When a contactor opens, two arms of its swinging frame fly back against a fixed steel bar. One of these parts cushions each arm.

- The bar is 44 mm high. The solid stretch before each arm is 37 wide.
- The arm's face is flat and about 52 wide. From the middle of that stretch it reaches 16 outward and 36 inward.
- At rest, the arm must stop 6.35 mm from the bar.
- Each blow brings 1 J; afterwards the arm leans on the part with about 70 N, for days at a time.
- 200,000 blows, indoors at 40 °C, near greased parts.
- 800 a year.

Rubber soaks up the blow and needs no moving parts. Nitrile rubber is the choice because grease does not swell it.

The distance at rest sets the thickness, 6.35 mm. The face is 24 wide and 32 high. It lies wholly on the bar's solid stretch and inside the arm's width, with a margin for the rubber to bulge.

Leaning with 70 N on 768 mm² is only 0.09 MPa, so the pad should keep its thickness and the arm its rest position. I expect 1 J to squeeze it by 1 to 2 mm; that and its life are to be tested.

A plain block is cut to length from extruded strip, and glued to the bar.

The model, in OpenSCAD:

```openscad
// Stop pad. A rubber bumper; the pair takes the 2 J of the opening stroke.

$fn = 96;

PLATE = 6.35;
STOP_PAD = [24, 32];  // width and height; one pad before each arm

translate([-STOP_PAD[0] / 2, -PLATE, -STOP_PAD[1] / 2])
    cube([STOP_PAD[0], PLATE, STOP_PAD[1]]);
```
